The forks of a 1000 kg stacker are bent channels of 6 mm sheet, open underneath, and they need stiffening at the heel: one piece inside each flank, 1200 a year. From the fork's centre line and the floor, the flanks' inner faces are at 109 and reach down to z = 21. The underside of the top is at z = 75, with an 8 mm cable tube lying against it near one flank. A fixed leg 70 wide each side of the centre line passes through the fork as it lowers. The heel butts against a thick cross bar with its lower edge at z = 22. The worst moment at the heel is 4.25 kN m per fork, falling to nothing at the tip. The plain channel has a second moment of area of 558 000 mm⁴, with its lower edge 47 from the neutral axis.

Alone, the channel would see 4.25 kN m x 47 / 558 000 mm⁴, about 360 MPa: past the yield of S355. The weak side is the open lower edge, so that is where metal has to go.

Each doubler is a bar 30 thick and 44 high, at z = 22 to 66. A pair brings the heel down to about 86 MPa. The thickness leaves 9 mm to the leg, and the height leaves 9 under the fork's top, where the cable tube passes. The bar is 450 long. Over its last 150 it tapers from 44 to 12 high, to let the stiffness fade out instead of stopping at a step. The slope lies underneath, and the straight edge on top at z = 66. The other way up, the last 12 mm would lie at the channel's lower edge, where they count most, and the second moment of area would still be 1.43 million mm⁴ (1.67 million at the heel) when it drops to the channel's 558 000. With the slope underneath it ends at 605 000 mm⁴, and the section at the heel is the same.

Plasma cutting suits 30 mm S355 plate, and the edges need no machining, since the bar is welded to flank and cross bar.

The model, in OpenSCAD:

```openscad
// Fork doubler, drawn as it is welded in, with the slope underneath. x = 0 is the middle of its thickness, y = 0 the heel, and z = 0 its lower edge there, 22 above the floor.

$fn = 96;

DOUBLER_T = 30;
DOUBLER_HIGH = 44;
DOUBLER_LONG = 450;

module doubler() {
    rotate([90, 0, 90])
        linear_extrude(height = DOUBLER_T, center = true)
            polygon([
                [0, 0],
                [DOUBLER_LONG - 150, 0],
                [DOUBLER_LONG, DOUBLER_HIGH - 12],
                [DOUBLER_LONG, DOUBLER_HIGH],
                [0, DOUBLER_HIGH]
            ]);
}

doubler();
```
